The stationary ring of a greased ball bearing that can tilt in its housing. Datum: the middle of the ball row; the rear is minus.

- Housing seat: a sphere of 61.995 mm, reaching 7.8 mm each side. The ring must tilt 2.5 degrees each way in it.
- It enters the housing edgewise through a slot 21 mm wide.
- Grease comes from a channel round the seat, at -3.5 to -6 mm, and must reach the balls at any tilt.
- Nine balls of 9.525 mm on a 46 mm circle, half of 0.025 mm radial clearance on this side.
- On both sides, a rubber seal 54.3 mm across when free rests at 6.5 mm. Outside it a sheet steel cover stands at 7.3 mm; its rim enters at 55.4 mm and is then spread to 56.4 mm, topping out at 8.3 mm.
- The worst ball presses with 6.3 kN; thrust is 2.8 kN either way.
- 30,000 a year.

A ball pressing with 6.3 kN needs a hard raceway, so the ring is 100Cr6, turned from a forged blank, hardened and ground. The outside is a 62 mm sphere, 18 mm wide, which passes the 21 mm slot.

The raceway radius is 4.95 mm, 0.52 of the ball. Its shoulders at 52 mm stand 1.8 mm above the groove's bottom and take the thrust. Behind it 3.2 mm of steel remains.

The grease groove is 2 mm wide at -5 mm. Its far edge stays under the seat up to 3.4 degrees of tilt. Two 1.5 mm holes lead inward between raceway and seal recess; they are drilled while the ring is soft.

Each seal sits in a 54 mm recess, which squeezes its rim by 0.15 mm a side. The cover enters through a 55.6 mm mouth and spreads into a 56.4 mm groove, whose 45 degree roof wedges it down on the ledge.

The model, in CadQuery:

```python
"""Outer ring."""

import cadquery as cq

SEAT_D = 61.995  # ground sphere, 62 K6: a transition fit that swivels at about 10 Nm
SPHERE_D, RING_W, CHAMFER = 62, 18, 0.4
BALL_D = 9.525
PITCH_D = 46
RACE_R, RADIAL_PLAY = 4.95, 0.025  # 0.52 of the ball; clearance C3
SHOULDER_D = 52
RECESS_D, RECESS_Z, RECESS_LEAD = 54, 6.5, 0.1  # for the seals
RIM_MOUTH_D, LEDGE_Z = 55.6, 7.3  # the cover plate passes the mouth and is crimped against the ledge
RIM_GROOVE_D, RIM_GROOVE_W = 56.4, 0.7  # at its bottom; a 45 degree roof wedges the plate's curl onto the ledge
LUBE_Z, LUBE_GROOVE_W, LUBE_GROOVE_D, LUBE_HOLE, LUBE_HOLES = -5, 2, 60, 1.5, 2  # grease way


def race_centre(side):
    """Radius of the centre of a raceway's arc: side is 1 for the outer ring, -1 for the inner."""
    return PITCH_D / 2 + side * (BALL_D / 2 + RADIAL_PLAY / 4 - RACE_R)


recess, mouth, groove, roof = RECESS_D / 2, RIM_MOUTH_D / 2, RIM_GROOVE_D / 2, LEDGE_Z + RIM_GROOVE_W
steps = [(0, RECESS_Z), (recess, RECESS_Z), (recess, LEDGE_Z - RECESS_LEAD), (recess + RECESS_LEAD, LEDGE_Z),
         (groove, LEDGE_Z), (groove, roof), (mouth, roof + groove - mouth), (mouth, RING_W), (0, RING_W)]

section = (
    cq.Sketch()
    .circle(SPHERE_D / 2)
    .push([((SHOULDER_D + SEAT_D) / 2, 0)])
    .rect(SEAT_D, RING_W, mode="i")
    .reset()
    .push([(race_centre(1), 0)])
    .circle(RACE_R, mode="s")
    .reset()
)
for side in (1, -1):  # seal recess, ledge and crimping groove
    points = [(r, side * z) for r, z in steps[::side]]
    section = section.polygon(points + points[:1], mode="s")
section = (
    section.push([((LUBE_GROOVE_D + SEAT_D) / 2, LUBE_Z)])
    .rect(SEAT_D, LUBE_GROOVE_W, mode="s")
    .reset()
    .clean()
    .vertices(">Y or <Y")
    .chamfer(CHAMFER / 2)
    .reset()
)
ring = cq.Workplane("XZ").placeSketch(section).revolve(360, (0, 0, 0), (0, 1, 0))

lube_hole = cq.Workplane("YZ").circle(LUBE_HOLE / 2).extrude(-SEAT_D / 4).val()
lube_holes = (
    cq.Workplane("XY", origin=(0, 0, LUBE_Z))
    .polarArray(SEAT_D / 2, 0, 360, LUBE_HOLES)
    .eachpoint(lambda loc: lube_hole.moved(loc), useLocalCoordinates=True)
)

result = ring.cut(lube_holes)
```
